Between a motor's coil and its iron tooth, and between that coil and the next phase, this part has to withstand a 1,500 V test, with 2 mm from wire to iron round the ends of the stack. The tooth is 4.6 mm wide and its stack 13 mm long; measured from the shaft's axis its straight flank runs from 15 mm to a flat yoke at 23.5 mm, its tip spreads at 45° to 6.2 mm wide, and the slot's middle lies 15° from the tooth's. The coil is wound before the teeth are joined and needs 19 mm² of that half slot, its end turns stand 5.9 mm out of the stack, and with one part on each side of twelve teeth 720,000 are needed a year.

The coil leaves little of the half slot, so the insulation is polyester film 0.125 mm thick, cut on a steel-rule die and creased hot. One strip does both jobs. It follows the tooth's tip, flank and yoke, then turns back as a flap along the slot's middle. The flap stays open for winding and is folded over the coil afterwards, so two films part neighbouring phases.

The film stands 1.9 mm out of the stack at each end. With its own thickness that makes the 2 mm path from wire to iron. At the tip its leg is 1.6 mm long on a slope of 1.1 mm, so it reaches past the iron's corner. Ears on the flap stand 4.4 mm out at each end, to reach between the end turns as well. The inside of each crease has a radius of 0.15 mm.

CAD program (CadQuery, mm):

```python
"""Slot liner. Film round one side of a coil: along the tooth's tip, its flank and the yoke, and back as a flap that parts the phases.
The flap is folded down after winding; its ears reach on between the end turns. z = 0 at the middle of the stack."""

import math
import cadquery as cq

SLOTS = 12
SHEET, SHEETS = 0.5, 26
STACK_L = SHEET * SHEETS
TOOTH_W = 4.6
YOKE_X = 23.5
TIP_X = 15
LINER_T, LINER_R, LINER_TIP, LINER_OUT = 0.125, 0.15, 1.6, 1.9  # round its ends it is 2 from wire to iron
FLAP_PLAY, FLAP_END_R, EAR_R, EAR_OUT = 0.02, 14.2, (15.6, 23.4), 4.4


def polar(r, angle):
    return r * math.cos(math.radians(angle)), r * math.sin(math.radians(angle))


def slope(length, angle):
    return length * math.tan(math.radians(angle))


TOOTH_PITCH = 360 / SLOTS


def beside_slot(x, off):
    """The y at x of a line that runs so far short of the slot's middle."""
    return slope(x, TOOTH_PITCH / 2) - off / math.cos(math.radians(TOOTH_PITCH / 2))


FLAP = cq.Plane(origin=(0, 0, 0), xDir=(*polar(1, TOOTH_PITCH / 2), 0), normal=(0, 0, 1))  # its x runs outward along the slot's middle

flank, lean, inside = TOOTH_W / 2, slope(LINER_T, 22.5), YOKE_X - LINER_T
tip = cq.Vector(TIP_X, flank) + cq.Vector(*polar(LINER_TIP, 135))
ends = [FLAP.toWorldCoords((FLAP_END_R, -off, 0)).toTuple()[:2] for off in (FLAP_PLAY, FLAP_PLAY + LINER_T)]
outer = [(TIP_X, flank), (YOKE_X, flank), (YOKE_X, beside_slot(YOKE_X, FLAP_PLAY))]
inner = [(inside, beside_slot(inside, FLAP_PLAY + LINER_T)), (inside, flank + LINER_T), (TIP_X + lean, flank + LINER_T)]
section = [tip.toTuple()[:2], *outer, *ends, *inner, (tip + cq.Vector(*polar(LINER_T, 45))).toTuple()[:2]]

liner = cq.Workplane("XY").polyline(section).close().extrude(STACK_L / 2 + LINER_OUT, both=True)
for corners, radius in ((inner, LINER_R), (outer, LINER_R + LINER_T)):
    liner = (
        liner.edges("|Z")
        .filter(lambda e: any(math.dist(e.Center().toTuple()[:2], at) < 0.001 for at in corners))
        .fillet(radius)
    )

ears = (
    cq.Workplane(FLAP)
    .center(EAR_R[0], -FLAP_PLAY - LINER_T)
    .box(EAR_R[1] - EAR_R[0], LINER_T, STACK_L + 2 * EAR_OUT, centered=(False, False, True))
)

result = liner.union(ears)
```
